Two keys on top of a cleaning robot are pressed with wet or dusty fingers, and splashes must not reach the circuit board below. The keys lie 20 mm apart. With the midpoint between them, on the underside of the robot's deck, as datum, the deck is 2 mm thick and has a round-ended slot 20.7 mm wide and 40.7 long. Above it a removable cover has a like slot, 21.4 x 41.4, and its top is 4.5 mm above the datum; the keys should end flush with it. Below each key stands a switch that works at 1.6 N, its tip 9.9 mm under the datum. The part is put in from below before the deck is closed, and 60,000 a year are wanted.

One silicone piece can be both keys and the seal, where two hard keys would leave gaps for water. It is compression moulded.

The body is 21 mm wide in a 20.7 mm slot, so the deck grips it all round. A 1.2 mm flange, 2.5 mm wider on every side, stops it from being pulled out upward. It can't stop a push downward by itself: there the piece would be held only by the squeeze of 0.15 mm a side on a soft, hollow wall, and a hard press on the rim or between the keys could slide it down, open the seal and leave a switch pressed. The flange is therefore glued to the deck's underside all round with silicone adhesive, over the 2.65 mm by which it overlaps the slot's edge. That is 300 mm2; if a press of 30 N at one end is borne by only a quarter of it, the glue is pulled with 0.4 MPa, and on the deck's ABS it holds about 1. The adhesive is a neutral-curing one, since the acid that others give off can corrode the circuit board. The slot's grip holds the piece while it cures, and the soft roof takes up the film's 0.1 mm or so at the switches. The body rises 4.5 mm, flush with the cover, and keeps 0.2 mm of play there so that the cover lifts off freely.

The inside is hollowed to a 1.8 mm roof that bends under a finger. From it a 4.4 mm plunger reaches down 12.6 mm to each switch's tip, just touching it, so there is no dead travel. A 9 mm dimple, 0.3 deep, lets the finger find each key, and a 0.5 mm deep groove parts the two.

CAD program (build123d, mm):

```python
"""Key pad. The brief's datum lies at (0, -113, 77.5); z points up, and the keys lie in a row along y."""

from math import acos, atan2, cos, degrees, hypot, radians, sin
from build123d import *

def polar(r, angle, about=(0, 0)):
    return about[0] + r * cos(radians(angle)), about[1] + r * sin(radians(angle))


DRAFT = 0.5
ROOT = 0.5
TOP_Z = 82
DECK_Z = 77.5
KEYS, KEY_D = ((0, -123), (0, -103)), 21
BOARD_Z = 59
BOARD_T = 1.6


def disc(d, *centres):
    return Sketch([Face(Wire.make_circle(d / 2, Plane((*at, 0)))) for at in centres or [(0, 0)]])


def hull(*circles, grow=0):
    """The outline that a band would take round the circles (x, y, r)."""
    circles = [(x, y, r + grow) for x, y, r in circles]
    start = here = max(circles, key=lambda c: (c[0] + c[2], -c[1]))
    facing, lines = -1e-6, []
    while not lines or here != start:
        turns = []
        for c in circles:
            far = hypot(c[0] - here[0], c[1] - here[1])
            if far > abs(c[2] - here[2]):
                normal = degrees(atan2(c[1] - here[1], c[0] - here[0]) - acos((here[2] - c[2]) / far))
                turns.append((round((normal - facing + 1e-5) % 360, 4), -far, normal, c))
        _, _, facing, after = min(turns)
        lines.append((here, after, facing))
        here = after
    edges = []
    for (a, b, normal), (_, _, following) in zip(lines, lines[1:] + lines[:1]):
        edges.append(Edge.make_line(polar(a[2], normal, a), polar(b[2], normal, b)))
        edges.append(Edge.make_three_point_arc(*(polar(b[2], normal + (following - normal) % 360 * k, b) for k in (0, 0.5, 1))))
    return Sketch([Face(Wire(edges))])


def link(a, b, d):
    return hull((*a, d / 2), (*b, d / 2))


def outline(points, r=0, grow=0):
    """A polygon, grown outward; r rounds its corners, all alike or one by one."""
    with BuildSketch() as sketch:
        add(Face(Wire.make_polygon(points)))
        corners = [(at, radius) for at, radius in zip(points, r if isinstance(r, (list, tuple)) else [r] * len(points)) if radius]
        for at, radius in corners:
            fillet(vertices().sort_by_distance((*at, 0))[0], radius)
        if grow:
            offset(amount=grow, kind=Kind.INTERSECTION)
    return sketch.sketch


def rect(x0, x1, y0, y1, r=0, grow=0):
    x0, x1, y0, y1 = min(x0, x1) - grow, max(x0, x1) + grow, min(y0, y1) - grow, max(y0, y1) + grow
    return outline([(x0, y0), (x1, y0), (x1, y1), (x0, y1)], [k and k + grow for k in (r if isinstance(r, tuple) else [r] * 4)])


def boxes(w, h, centres, r=0):
    return Sketch([rect(x - w / 2, x + w / 2, y - h / 2, y + h / 2, r).face() for x, y in centres])


def prism(sketch, start, end, draft=DRAFT, along="z", r=0):
    """The sketch extruded from start to end, its sides leaning in by the draft; r rounds the end. Along y the sketch is (x, z), along x it is (y, z)."""
    plane, way = {"z": (Plane.XY, 1), "y": (Plane.XZ, -1), "x": (Plane.YZ, 1)}[along]
    start, end, solids = way * start, way * end, []
    for face in sketch.faces():
        solid = Solid.extrude(face.translate((0, 0, start)), (0, 0, end - start))
        if draft:
            sides = [side for side in solid.faces() if abs(side.normal_at().Z) < 0.5]
            solid = solid.draft(sides, Plane((0, 0, start), z_dir=(0, 0, end - start)), draft)
        if r:
            solid = solid.fillet(r, solid.faces().sort_by(Axis.Z)[-1 if end > start else 0].edges())
        solids.append(solid.transform_shape(plane.reverse_transform))
    return Part(solids)


def footed(shape, level, r=ROOT):
    """The wall, rib or boss with a fillet round its root on the floor at level."""
    ground = prism(rect(-250, 250, -250, 250), level - 0.3, level, 0)
    whole = (ground + shape).solid()
    top = whole.faces().sort_by(SortBy.AREA)[-2:].sort_by(Axis.Z)[-1]
    return whole.fillet(r, [edge for wire in top.inner_wires() for edge in wire.edges()]) - (ground - shape)


def pad(*sizes, root=None, **words):
    add(footed(prism(*sizes, **words), root) if root else prism(*sizes, **words))


def pocket(*sizes, **words):
    add(prism(*sizes, **words), mode=Mode.SUBTRACT)


with BuildPart() as keys:
    pad(link(*KEYS, KEY_D), DECK_Z, TOP_Z, 0)
    pad(link(*KEYS, KEY_D + 5), DECK_Z, DECK_Z - 1.2, 0)  # glued to the deck's underside all round, against the finger's push
    pocket(link(*KEYS, KEY_D - 3), DECK_Z - 1.2, TOP_Z - 1.8)
    pad(disc(4.4, *KEYS), TOP_Z - 1.8, BOARD_Z + BOARD_T + 7)
    pocket(disc(9, *KEYS), TOP_Z, TOP_Z - 0.3, 0)
    pocket(boxes(KEY_D + 1, 0.6, [(0, (KEYS[0][1] + KEYS[1][1]) / 2)]), TOP_Z, TOP_Z - 0.5, 0)  # parts the two keys

result = keys.part
```
